Four posts hold a robot's two body plates apart and clamp its circuit board.

Datum: inner face of the lower plate, z up.
- The upper plate's inner face is at z = 49, with an M3 thread 6 mm long in it. The board, 1.6 mm thick with 3.2 mm holes, lies directly below that face.
- In the lower plate each post stands in a round seat, 7.2 mm wide and 1 mm deep. An M3 screw from below reaches 7 mm into the post.
- The post goes in from below, through the board, and is tightened with a hand tool.
- Flat servo leads are tied to its side and must not turn round it.
- A hand on the robot's back may put 100 N on one post.
- 80 a year; weight counts.

The length follows from the stack: 49 mm, plus 1 mm of seat, less 1.6 mm of board, gives 48.4 mm. What is left to choose is the section and the ends.

Hexagon bar, 6 mm across flats, gives a spanner its grip and the leads a flat to lie on. Its corners measure 6.9 mm and enter the 7.2 mm seat. In aluminium 6061 a post weighs about 4 g. Where it is tapped some 24 mm² remain, so 100 N makes 4 MPa.

Above, an M3 stud 7 mm long passes the board and reaches 5.4 mm into the plate's thread. A relief groove at its root lets the shoulder seat flat on the board. Below, the thread is 9 mm deep for the screw's 7 mm. The bar is sawn, then the stud is turned and the other end drilled and tapped.

CAD program (FreeCAD, mm):

```python
"""Body post. Hexagon bar, tapped M3 at z = 0, with an M3 stud on top.

z = 0 is the post's lower end, 1 mm below the lower plate's inner face.
"""

import math

import FreeCAD as App
import Part
from FreeCAD import Vector

LEAD_IN = 0.4
GAP = 49  # between the body plates
POST_AF = 6
POST_STUD = 7
POST_TAP = 9
POST_SUNK = 1
POST_RELIEF_D, POST_RELIEF_L = 2.3, 1.5
BOARD_T = 1.6
POST_L = GAP + POST_SUNK - BOARD_T

corner_r = POST_AF / 2 / math.cos(math.radians(30))
corners = [
    Vector(corner_r * math.cos(math.radians(a)), corner_r * math.sin(math.radians(a)), 0)
    for a in range(0, 360, 60)
]
hexagon = Part.Face(Part.makePolygon(corners + corners[:1]))
post = hexagon.extrude(Vector(0, 0, POST_L))

relief = Part.makeCylinder(POST_RELIEF_D / 2, POST_RELIEF_L, Vector(0, 0, POST_L))
stud = Part.makeCylinder(1.5, POST_STUD - POST_RELIEF_L, Vector(0, 0, POST_L + POST_RELIEF_L))
top = [e for e in stud.Edges if abs(e.CenterOfMass.z - (POST_L + POST_STUD)) < 0.001]
stud = stud.makeChamfer(LEAD_IN, top)
post = post.fuse([relief, stud]).removeSplitter()

post = post.cut(Part.makeCylinder(1.5, POST_TAP))
post = post.cut(Part.makeCylinder(1.25, POST_TAP + 2))

result = post
Part.show(result)
```
